- Holds four battery leads under a drone's hub, so that a tug on them, or their own swing in a landing, never reaches their solder joints.
- Datum: the hub's centre, on the underside of its floor plate; x right, y aft.
- The leads are silicone, 6.6 mm thick. They rise at x ±5.5, y ±17 mm, through a 60 mm hole in the floor, to a circuit board 7 mm above the datum.
- The board's own four M3 screws come through the floor at x ±28, y ±28, and can hold this part too.
- Crossbars start at y ±32. Below there are some 70 mm free.
- The leads carry up to 180 A in all, so they get warm, and their insulation must not be cut.
- Ash falls on everything from below and must be kept off the board.
- 10 a year.

Two jobs meet here: closing the 60 mm hole against ash and gripping soft leads. A plate 63 mm square and 1.6 mm thick covers the hole, just fits between the crossbars and hangs on the board's four screws. Each lead's hole is 0.6 mm wider than the lead, and ash can pass there. A bead of neutral-cure silicone round each lead, laid on the plate's upper face just before the plate is pushed up and screwed on, closes that gap. The tie is drawn while the bead is still soft.

From its middle a block of 22 × 34 mm stands 8 mm down. The leads' holes lie on the block's edges, so each lead rests in a half-round seat of 7.2 mm. One 4.8 mm cable tie round block and leads draws all four in at once. It presses on a broad seat, and silicone stands that well. But at the seats' lower ends the leads bend and swing, and a sharp edge there can cut the insulation, so these ends are rounded to 1 mm. The seats' long edges, beside the leads, are broken with fine abrasive paper after printing.

At the block's lower end a rim 2.2 mm high stands out 1.2 mm on two sides, as far as the tie is thick, so the tie cannot slip off.

PA12 does not conduct and takes the leads' warmth. At ten a year it is printed in powder.

The part in CadQuery (millimetres):

```python
"""Lead clamp, drawn upside down: z = 0 is the plate's upper face, which lies against the floor, and z points down.
It covers the 60 mm hole. A cable tie draws the battery leads into its seats, so that their solder joints carry nothing"""

import cadquery as cq

GRIP_W, GRIP_H, GRIP_T, TIE_W, TIE_T = 22, 8, 1.6, 4.8, 1.2  # the block's width and height, the plate's thickness, and the cable tie's width and thickness
M3_CLEAR = 3.4
STACK_XY = 28
BATTERY_PAD = (5.5, 17)
PACK_LEAD = 6.6

plate = (
    cq.Workplane("XY")
    .box(2 * STACK_XY + 7, 2 * STACK_XY + 7, GRIP_T, centered=(True, True, False))
    .edges("|Z")
    .fillet(3.5)
    .faces(">Z")
    .workplane()
    .rarray(2 * STACK_XY, 2 * STACK_XY, 2, 2)
    .hole(M3_CLEAR)
)
block = cq.Workplane("XY").box(GRIP_W, 2 * BATTERY_PAD[1], GRIP_T + GRIP_H, centered=(True, True, False))
lip = (
    cq.Workplane("XY", origin=(0, 0, GRIP_T + TIE_W + 1))
    .box(GRIP_W + 2 * TIE_T, 2 * BATTERY_PAD[1], GRIP_H - TIE_W - 1, centered=(True, True, False))  # keeps the tie on
)

clamp = (
    plate.union(block)
    .union(lip)
    .faces(">Z")
    .workplane()
    .rarray(2 * BATTERY_PAD[0], 2 * BATTERY_PAD[1], 2, 2)
    .hole(PACK_LEAD + 0.6)  # a bead of silicone closes the gap round each lead
    .faces(">Z")
    .edges("%CIRCLE")
    .fillet(1)  # the seats' lower ends, where the leads bend and swing
)

result = clamp
```
